- Purpose: close the magnetic circuit behind the magnets of a small outrunner motor, and hold them against spin.
- Heights are from the underside of the motor's base.
- Fourteen magnets, from 5.8 to 12.8, with their outer faces on a 25.8 mm circle. Each weighs 0.4 g, is 4.1 mm wide at the air gap, and gives about 1.25 T there.
- The aluminium bell centres the ring on a 25.88 mm spigot, from 11.3 up to a shoulder at 14.7. Up to 12.8 the spigot is a comb, with its teeth between the magnets. The bell's rim is 28 mm across.
- Motor leads pass below: stay above 4.
- Speed: 30,000 rpm loaded, 45,000 free on a full battery. The rotor is balanced after assembly.
- Outdoors in dry weather, with landings in grass.
- 4,000 pieces a year.

The ring must carry flux, so it is steel. Plain S235 tube is enough, turned to size and painted outside against rust.

The bore is 25.84 mm: 0.04 mm of press on the spigot, and 0.02 mm a side for adhesive behind the magnets. With the outside flush with the bell at 28 mm, the wall is only 1.08 mm. At the magnets' own height of 7 mm, half a magnet's flux would need 1.25 x 4.1 / 2 / 1.08 = 2.4 T, more than the steel carries. I make the ring 10 mm high. If the flux spreads over that height, it falls to about 1.7 T.

At 45,000 rpm each magnet pulls outward with about 107 N. That puts 22 MPa of hoop stress in the ring, and its own mass adds 32 MPa, both small for this steel.

The press can load the ring's upper end far more. On a spigot that did not give, it would reach 0.04 / 25.84 x 210,000 = 325 MPa, above the 235 MPa at which S235 yields. The aluminium gives and takes part of this. Should the steel still yield there, it stretches by 0.15% at most, which it bears without cracking, and it keeps its grip.

A 0.3 mm chamfer at both ends of the bore starts the press and lets the ring go on either way round.

CAD program (build123d, mm):

```python
"""Flux ring. z = 0 is its lower end, 4.7 above the underside of the motor's base."""

from build123d import *

STATOR_D = 22
AIR_GAP = 0.2
MAGNET_T = 1.7
GLUE = 0.02
RING_BORE = STATOR_D + 2 * (AIR_GAP + MAGNET_T + GLUE)
BELL_D = 28
RING_H = 10
LEAD_IN = 0.3
ON_FLOOR = (Align.CENTER, Align.CENTER, Align.MIN)

with BuildPart() as ring:
    Cylinder(BELL_D / 2, RING_H, align=ON_FLOOR)
    Hole(RING_BORE / 2)
    chamfer(ring.edges().filter_by(GeomType.CIRCLE).sort_by(SortBy.RADIUS)[:2], LEAD_IN)

result = ring.part
```
